- 120,000 a year: six in each wall clock.
- Each is the fixed axle of one slowly turning plastic gear, and keeps it from coming off toward the viewer, who sees the pin's end.
- Datum: the front face of the plastic boss that holds the pin.
- Boss: a 2.5 mm hole, 4.9 mm deep.
- Gear: rests on the boss; its hub is 9 mm long with a 3.5 mm bore, and its front face is flat to 5.7 mm across. It should run with about 0.2 mm of play and 0.2 to 0.5 mm of end float.
- The hour hand passes 16.3 mm in front of the boss.
- Load: a gear of about 10 g, at up to 4 rpm, dry.
- Pressed in at the bench, gear already in place, with no gauge.

At 120,000 a year a small stepped pin is best cold-headed from wire. Brass heads well, runs against plastic without oil and looks right in a clock.

The journal is 3.3 mm across, for 0.2 mm of play, and 9.4 mm long, for 0.4 mm of float over the 9 mm hub. It ends in a shoulder. The operator presses until the shoulder meets the boss, and the float is set without a gauge.

The tail is 4.5 mm long, so it stops short of the hole's bottom. It is knurled to grip the plastic, stays thinner than the gear's bore so that it passes through, and has a 0.3 mm chamfer to start it.

The head is 4.6 mm across, enough to hold a 3.5 mm bore. It is domed and 3.6 mm high, ending 3.3 mm behind the hand.

The model, in CadQuery:

```python
"""Gear pin, head up. z = 0 is the underside of the head; the boss's front face is at z = -9.4.
GEAR_Z, HUB_TOP and PIN_Z are heights from the wall that the clock hangs on."""

import cadquery as cq

FLOAT = 0.4
PLAY = 0.2
GEAR_Z = 42
HUB_TOP = 51
PIN_Z, PIN_HEAD_D, PIN_HEAD_H, PIN_DOME = HUB_TOP + FLOAT, 4.6, 3.6, 1.8
HUB_BORE, PIN_HOLE, PIN_GRIP, TAIL_L, CHAMFER = 3.5, 2.5, 0.04, 4.5, 0.3
PIN_D, PIN_L, TAIL_D = HUB_BORE - PLAY, PIN_Z - GEAR_Z, PIN_HOLE + PIN_GRIP  # the journal's shoulder sets the end float


pin = (
    cq.Workplane("XY", origin=(0, 0, -PIN_L - TAIL_L))
    .circle(TAIL_D / 2).extrude(TAIL_L)  # knurled to 2.7, which passes the gear's bore freely; drawn plain
    .faces(">Z").workplane().circle(PIN_D / 2).extrude(PIN_L)
    .faces(">Z").workplane().circle(PIN_HEAD_D / 2).extrude(PIN_HEAD_H)
    .faces(">Z").edges().fillet(PIN_DOME)
    .faces("<Z").edges().chamfer(CHAMFER)
)

result = pin
```
